- Carries two sealed batteries under a hopping robot's beam, and comes off downward to change them.
- Batteries: each 134 long, 67 wide, 60 high and 1.35 kg, lying end to end.
- Supports: two cross members, 12 mm thick along the beam, with centres 283 mm apart. Their flat undersides are level with the batteries' undersides. Each has two M4 threads, 20 mm to each side of the middle.
- The members stop the batteries endways; the tray must keep them from sliding sideways.
- Side plates stand 104 mm apart, beside the batteries.
- Load: landings at 42 m/s², with gravity on top, so 2.7 × (42 + 9.8) = 140 N in all, once or twice a second.
- Leads and hands touch the edges. The shop's deburring drum takes parts up to 250 mm.
- One a year.

A folded channel carries the batteries and guides them sideways in one piece. I cut it from 2 mm 5052 sheet, which folds without cracking, and bend up two walls 24 mm high.

It is 76 mm wide outside. Inside the 2 mm bend radii 68 mm stay flat, so a 67 mm battery sits level while it is central. The bare walls wouldn't keep it there: they are 72 mm apart inside, so it could slide 2.5 mm to each side, and would ride up on a bend after 0.5 mm. So I glue a rubber strip 2 mm thick along the inside of each wall, above the bend, which leaves 0.5 mm a side.

The walls are 267 mm long and end 2 mm short of the cross members. The floor runs on past them as 60 mm wide tabs, 295 mm over all, with four 4.5 mm holes. The tabs are the weak place, since the walls end 8 mm before the screws. Half the load there gives 70 × 8 / 40 = 14 MPa, which is low for repeated landings.

At 295 mm it doesn't fit the drum, which would leave sharp edges for leads and hands. So before it is anodised, every outer edge, at the walls' ends too, is broken by 0.5 mm with a file, and the corners of walls and tabs are rounded to 3 mm. The four holes are deburred by hand too.

The part in FreeCAD (millimetres):

```python
"""Battery tray. A rubber strip 2 thick, not drawn here, is glued inside each wall above the bend and keeps the batteries on the flat."""

import FreeCAD as App
import Part
from FreeCAD import Vector

FAR_X = 452
WALL_T = 12
TRAY_BAR_X = 163
FACE_SCREW_Y = 20
TRAY_T, TRAY_HALF, TRAY_WALL, TRAY_TAB = 2, 38, 24, 30
TRAY_EDGE, TRAY_CORNER_R = 0.5, 3  # broken edges, rounded corners
CLEARANCE = {3: 3.4, 4: 4.5, 5: 5.5, 6: 6.6}
TOL = 0.01


def corners(x, y, z):
    return [Vector(sx * x, sy * y, z) for sx in (-1, 1) for sy in (-1, 1)]


def centred_box(length, width, height):
    """A box centred on x and y, standing on z = 0."""
    return Part.makeBox(length, width, height, Vector(-length / 2, -width / 2, 0))


def trough(length, width, height, radius):
    """A centred box with its two long bottom edges rounded."""
    box = centred_box(length, width, height)
    bottom = [e for e in box.Edges if e.CenterOfMass.z < TOL and abs(e.CenterOfMass.y) > TOL]
    return box.makeFillet(radius, bottom)


def channel(length, width, height, thick):
    """A folded U, open upward, with its underside on z = 0 and an inside radius of one thickness."""
    outside = trough(length, width, height, 2 * thick)
    inside = trough(length + 2, width - 2 * thick, height, thick)
    return outside.cut(inside.translated(Vector(0, 0, thick)))


TRAY_XS = (TRAY_BAR_X, FAR_X - WALL_T / 2)
TRAY_L = TRAY_XS[1] - TRAY_XS[0]
TRAY_WALL_L = TRAY_L - WALL_T - 4

# Each chamfer starts on the long edges, and runs on round the corners and ends.
tabs = centred_box(TRAY_L + WALL_T, 2 * TRAY_TAB, TRAY_T)
upright = [e for e in tabs.Edges if abs(e.CenterOfMass.z - TRAY_T / 2) < TOL]
tabs = tabs.makeFillet(TRAY_CORNER_R, upright)
long_edges = [e for e in tabs.Edges if abs(e.CenterOfMass.x) < TOL and abs(e.CenterOfMass.y) > TRAY_TAB - TOL]
tabs = tabs.makeChamfer(TRAY_EDGE, long_edges)

tray = channel(TRAY_WALL_L, 2 * TRAY_HALF, TRAY_WALL, TRAY_T)
wall_ends = [e for e in tray.Edges if e.CenterOfMass.z > TRAY_WALL - TOL and abs(e.CenterOfMass.x) > TRAY_WALL_L / 2 - TOL]
tray = tray.makeFillet(TRAY_CORNER_R, wall_ends)
wall_tops = [e for e in tray.Edges if e.CenterOfMass.z > TRAY_WALL - TOL and abs(e.CenterOfMass.x) < TOL]
tray = tray.makeChamfer(TRAY_EDGE, wall_tops)
tray = tray.fuse(tabs).removeSplitter()

for spot in corners(TRAY_L / 2, FACE_SCREW_Y, -1):
    tray = tray.cut(Part.makeCylinder(CLEARANCE[4] / 2, TRAY_T + 2, spot))

result = tray
Part.show(result)
```
